Design the rear edge member of a model aircraft's left wing, which joins the ribs' tails and carries the aileron. It fits in a 762 mm length between pod and tip. Ribs 2 and 3 mm thick reach it from the front, and film covers it above and below with 0.15 mm of film and glue on each face. Over the film, the wing is 3.4 mm deep at the rear and grows forward at 10.4 degrees from a flat underside. Three nylon hinges sit 272, 496 and 720 mm from the inboard end. Their leaves are 16 mm wide and 0.8 mm thick, with end corners rounded to 4 mm and a 2.2 mm peg hole 6 mm from the rear edge, and reach 12 mm into the edge, 1.5 mm above the underside. A stalled servo can pull the middle hinge with about 55 N. Three are needed a year.

Light weight and easy gluing point to cedar, sawn as one long strip with a constant section. It is 24 mm wide. The front 10 mm is a 3 mm thick ledge on which the ribs are glued. The rear 14 mm is a land that tapers from 5.7 to 3.1 mm, so the top film has a broad, smooth surface to bond to right up to the edge.

Each hinge gets a sawn slot, 1 mm thick and 12.5 mm deep, which leaves room for glue round the leaf. A 2.2 mm hole, 6 mm from the rear edge, takes a peg through the leaf, so the hinge does not rely on glue alone. Less its rounded corners and peg hole, the leaf has 181 mm² a face; with both faces glued, 55 N over 2 x 181 mm² is only 0.15 MPa.

The model, in CadQuery:

```python
"""Trailing edge.

x runs from the middle of its length toward the tip, y aft from its rear edge, z up from its underside. The inboard end is at x = -380.9.
"""

import cadquery as cq

PLY = 3
FILM = 0.05
BOND = 0.1  # glue line under the film
UNDER = FILM + BOND
CHORD, EDGE_H = 530, -10
WING_TOP = [(0, 0), (0, 12), (22, 35), (70, 55), (160, 68), (290, 55), (410, 30), (CHORD, EDGE_H + 3.5)]
WING_BOTTOM = [(CHORD, EDGE_H), (295, 17), (195, 14), (55, -10), (0, -9), (0, 0)]
POD_HALF = 205
FENCE_X = 967
ROOT_X, TIP_X = POD_HALF + 3 * FILM, FENCE_X - BOND  # margins, side films and tapes lie between the frames
EDGE_W, EDGE_LAND = 24, 14  # trailing edge: the ribs lie in its rebate, and the top skin on the tapered land behind them
SURFACE_T, HINGE_GAP = 3, 4
SLOT_SAW_D, SLOT_T, SLOT_DEPTH, SLOT_RUN = 32, 1, 12.5, 4  # each leaf is glued into a sawn slot, centred 1.5 above the underside
PEG_HOLE = 2.2
PEG_AT = 8
AILERON_X = 701
AILERON_HINGE_PITCH = 224


def inset(corners, depth):
    """The chain that runs depth inside this one."""
    points = [cq.Vector(*c) for c in corners]
    ways = [(b - a).normalized() for a, b in zip(points, points[1:])]
    moved = []
    for point, a, b in zip(points, ways[:1] + ways, ways + ways[-1:]):
        at = point + cq.Vector(a.y + b.y, -a.x - b.x) * (depth / (1 + a.dot(b)))
        moved.append((at.x, at.y))
    return moved


def edge_spot(bottom):
    """On the flat underside, at the trailing edge."""
    rear, front = (cq.Vector(*corner) for corner in bottom[:2])
    return cq.Plane(origin=rear, xDir=rear - front, normal=(0, 0, 1))


def edge_height(top, bottom, aft):
    """Of the top chain's last straight above the underside, so far aft of the trailing edge."""
    a, b = (edge_spot(bottom).toLocalCoords(cq.Vector(*corner)) for corner in top[-2:])
    return b.y + (aft - b.x) * (b.y - a.y) / (b.x - a.x)


def edge_section(top, bottom, land):
    """A rebate for the ribs, and behind it a land that tapers with the top skin."""
    rear, step = (round(edge_height(inset(top, UNDER), bottom, aft) - UNDER, 2) for aft in (0, -land))
    return [(-EDGE_W, 0), (0, 0), (0, rear), (-land, step), (-land, PLY), (-EDGE_W, PLY)]


def edge_strip(section, length):
    return cq.Workplane("YZ").polyline(section).close().extrude(length / 2, both=True)


def hinge_seats(stations, thickness=SURFACE_T):
    """Slots and peg holes in a sheet that lies on z = 0, with its rear edge on y = 0."""
    slots = (
        cq.Workplane("XY")
        .workplane(offset=(SURFACE_T - SLOT_T) / 2)
        .pushPoints([(x, SLOT_SAW_D / 2 - SLOT_DEPTH) for x in stations])
        .slot2D(SLOT_RUN + SLOT_SAW_D, SLOT_SAW_D)
        .extrude(SLOT_T)
    )
    pegs = (
        cq.Workplane("XY")
        .pushPoints([(x, HINGE_GAP / 2 - PEG_AT) for x in stations])
        .circle(PEG_HOLE / 2)
        .extrude(thickness)
    )
    return slots.union(pegs)


AILERON_HINGES = [AILERON_X + k * AILERON_HINGE_PITCH for k in (-1, 0, 1)]
TRAILING_EDGE_X, TRAILING_EDGE_L = (ROOT_X + TIP_X) / 2, TIP_X - ROOT_X
TRAILING_EDGE_SECTION = edge_section(WING_TOP, WING_BOTTOM, EDGE_LAND)
TRAILING_EDGE_SLOTS = [x - TRAILING_EDGE_X for x in AILERON_HINGES]


def make_trailing_edge():
    strip = edge_strip(TRAILING_EDGE_SECTION, TRAILING_EDGE_L)
    return strip.cut(hinge_seats(TRAILING_EDGE_SLOTS, 2 * PLY))


result = make_trailing_edge()
```
